This piece ties the front of a 300 mm wide server case together. Datum: x from the centre, y back from its front face, z up from the floor sheet.

- Two drive cages pass forward through it. Their side walls have outer faces at x ±2.5 and ±124.5, z 8.5 to 205, and need backing sideways.
- Floor: 3 mm rivets at x 0, ±95, y 8. Cage roof: its flange lies at y 1, rivets at x 0, ±95, z 215.
- Plastic front: 2.9 mm screws from behind at x ±139, z 27, 122, 217.
- Side panels: inner faces at x ±149. At z 1 and 241 each has a finger, x 142.5 to 147.2, reaching forward to y 7, that must be held from moving outward.
- Top cover: inner face at z 261, rounded into its sides with an inside radius of 16; tongues 5 x 1 at x ±141, z 242 to 243.
- Both covers seal on conductive foam, 1 mm free, working at 0.5 to 0.8.
- A lamp plug, 20 x 8, passes at x 60, z 240.5.

10,000 a year.

One sheet can do all of this if its rim is bent back on four sides. I use 1 mm galvanised steel from a progressive die, powder coated except where the foam needs bare zinc.

The two openings are 122.4 mm wide. Their edges stand 0.2 mm outside the cage walls, so a wall that is pushed sideways soon meets the frame. This leaves a bar 4.6 mm wide between the columns.

The side flanges have their outer faces at x ±148.3, which leaves 0.7 mm for the foam. They are 12 mm deep, so the panels' fingers hook 5 mm behind them. The top flange also stands 0.7 mm below its cover.

The bottom flange takes the floor rivets. The sheet is cut away beside it, so that the bend doesn't tear.

The tongue slots are 5.8 x 1.6 mm, with only 0.1 mm above the tongue: the foam lifts the cover, and the slot's upper edge holds it. The plug has a hole of 22 x 10 mm.

The model, in CadQuery:

```python
"""Front frame. Here its front face lies at y 22, and the top of the floor sheet at z 8."""

import math

import cadquery as cq

WIDTH, HEIGHT, CORNER, SEAM = 300, 270, 17, 250
FOOT_H = 7
T, BEND = 1, 1  # sheet thickness and inside radius
KNEE = T + BEND
SIDE, FLOOR = WIDTH / 2, FOOT_H + T
FRONT = 22
DECK = 215
CLEAR = 3.4
RIVET_HOLE = 3.2
PANEL_MID = (FLOOR + SEAM) / 2
TONGUE_X, TONGUE_W = 141, 5  # top cover's tongues
SEAM_GAP = 0.7
CROSS_X = (-95, 0, 95)  # fasteners across the frame
FRAME_Y = FRONT + 8
FRAME_Z = DECK + 8
COLUMN = 63.5
PITCH = 31.2
LOWEST = 40.8
ROWS = [LOWEST + PITCH * k for k in range(6)]
BAY_MID = sum(ROWS) / len(ROWS)
OPENING_H = 191
LIGHT_Z = 248.5
BEZEL_SCREWS = [(x, z) for x in (-139, 139) for z in (35, 130, 225)]
LIGHT_PLUG = 60
BAY_HALF = 60
SILL = 16


def across(y):
    """The plane at depth y, sketched in x and z; it faces the front."""
    return cq.Workplane("XZ", origin=(0, y, 0))


def flange(at, out, up, width, height):
    """A right-angle bend and its leg. It starts at the point `at` on the outer face, runs `out` and turns `up`."""
    out, up = cq.Vector(out), cq.Vector(up)
    s = math.sqrt(0.5)
    return (
        cq.Workplane(cq.Plane(at, out, out.cross(up)))
        .moveTo(0, 0)
        .threePointArc((KNEE * s, KNEE * (1 - s)), (KNEE, KNEE))
        .lineTo(KNEE, height)
        .lineTo(BEND, height)
        .lineTo(BEND, KNEE)
        .threePointArc((BEND * s, KNEE - BEND * s), (0, T))
        .close()
        .extrude(width / 2, both=True)
        .edges(cq.selectors.ParallelDirSelector(out))
        .fillet(1.5)
    )


def end_plate(half, flange_w):
    """The frame's flat sheet, without its flanges: round at the top, relieved for the foot flange."""
    top = HEIGHT - T - SEAM_GAP - KNEE
    return (
        across(FRONT)
        .pushPoints([(0, (FLOOR + top) / 2)])
        .rect(2 * half, top - FLOOR)
        .extrude(-T)
        .edges("|Y and >Z")
        .fillet(CORNER - T - KNEE)
        .pushPoints([(0, FLOOR)])
        .rect(flange_w + 4, 2 * KNEE)
        .cutBlind(-T)
    )


half, back, lintel = SIDE - T - SEAM_GAP - KNEE, (0, 1, 0), BAY_MID + OPENING_H / 2

# their edges back the cage walls
bays = (
    across(FRONT)
    .pushPoints([(x, (SILL + lintel) / 2) for x in (-COLUMN, COLUMN)])
    .rect(2 * (BAY_HALF + T + 0.2), lintel - SILL)
    .extrude(-T)
    .edges("|Y")
    .fillet(0.5)
)

# for the light board's plug
plug = (
    across(FRONT)
    .pushPoints([(LIGHT_PLUG, LIGHT_Z)])
    .rect(22, 10)
    .extrude(-T)
    .edges("|Y")
    .fillet(2)
)

plate = (
    end_plate(half, 210)
    .cut(bays)
    .cut(plug)
    # the gaskets lift the tongues against their upper edges
    .pushPoints([(x, SEAM + T / 2 - 0.2) for x in (-TONGUE_X, TONGUE_X)])
    .rect(TONGUE_W + 0.8, T + 0.6)
    .cutBlind(-T)
    .pushPoints([(x, FRAME_Z) for x in CROSS_X])
    .circle(RIVET_HOLE / 2)
    .cutBlind(-T)
    .pushPoints(BEZEL_SCREWS)
    .circle(CLEAR / 2)
    .cutBlind(-T)
)

foot_holes = (
    cq.Workplane("XY", origin=(0, 0, FLOOR))
    .pushPoints([(x, FRAME_Y) for x in CROSS_X])
    .circle(RIVET_HOLE / 2)
    .extrude(T)
)
foot = flange((0, FRONT, FLOOR + KNEE), (0, 0, -1), back, 210, 13).cut(foot_holes)

result = (
    plate.union(foot)
    .union(flange((0, FRONT, HEIGHT - T - SEAM_GAP - KNEE), (0, 0, 1), back, 250, 12))
    .union(flange((-half, FRONT, PANEL_MID), (-1, 0, 0), back, SEAM - FLOOR - 0.4, 12))
    .union(flange((half, FRONT, PANEL_MID), (1, 0, 0), back, SEAM - FLOOR - 0.4, 12))
)
```
